A cable harness rises through the greased, hollow first joint of a robot arm. This part keeps grease and wires apart. Heights are from the lower face of the joint's reducer, which stands still.

- Harness: 17 mm thick, twisting by ±155°.
- Reducer: 62 mm bore; in its lower face an O-ring groove between 65 and 72 mm diameter, and four M4 threads on an 80 mm circle. Below the face, a 100 mm opening is free for 16 mm.
- Above the reducer, rotating parts have a 64 mm bore.
- A lip seal for a 60 mm shaft turns with the arm, its lip at 129.5 mm. It is lowered over this part from above. The ceiling is at 139 mm.
- The part goes in from below and stands still. Seal speed is up to 110°/s, with welding dust about.
- Needed: 1,000 a year.

A flanged tube answers all of this. It is turned from C45, which can be hardened where the lip runs.

The track is 60 mm in diameter, as the seal asks, and leaves 2 mm all round inside the rotating bores. The 50 mm bore gives a 17 mm harness room to twist, and leaves a 5 mm wall. Near the flange a ground spigot of 61.96 mm centres the tube in the reducer's 62 mm bore, so the lip runs true.

The flange is 88 mm wide and 5 mm thick. It covers the O-ring, takes four M4 screws and fits inside the 100 mm opening. Everything above it is slimmer than 62 mm, so the tube slides in from below.

The track ends at 133 mm in a 4 mm long taper to 56 mm, which opens the lip as the seal comes down. Handbooks ask for 56 mm on a 60 mm shaft, because the unstretched lip is narrower than the shaft: a tip of 58 mm would be 2 mm too wide, and the lip could catch on the tube's end and fold. The taper's slope is 27°, and the lip runs 3.5 mm below it. The top at 137 mm clears the ceiling by 2 mm. The track is hardened and ground, because dust caught under the lip would score soft steel.

The model, in CadQuery:

```python
"""J1 sleeve."""

import cadquery as cq

LEAD_IN = 0.5

# A half section (radius, z) with its square outside corners broken.
J1_SLEEVE = [
    (25, -5 + LEAD_IN), (25 + LEAD_IN, -5),
    (44 - LEAD_IN, -5), (44, -5 + LEAD_IN),
    (44, -LEAD_IN), (44 - LEAD_IN, 0),
    (30.98, 0), (30.98, 6), (30, 8), (30, 133), (28, 137),
    (25 + LEAD_IN, 137), (25, 137 - LEAD_IN),
]

# Clearance holes for the four M4 J1 sleeve screws
hole = 4.5
grip = 5
clearance_holes = (
    cq.Workplane("XY", origin=(0, 0, -5))
    .polarArray(80 / 2, 45, 360, 4)
    .circle(hole / 2)
    .extrude(grip)
)

result = (
    cq.Workplane("XZ")
    .polyline(J1_SLEEVE)
    .close()
    .revolve(360, (0, 0, 0), (0, 1, 0))
    .cut(clearance_holes)
)
```
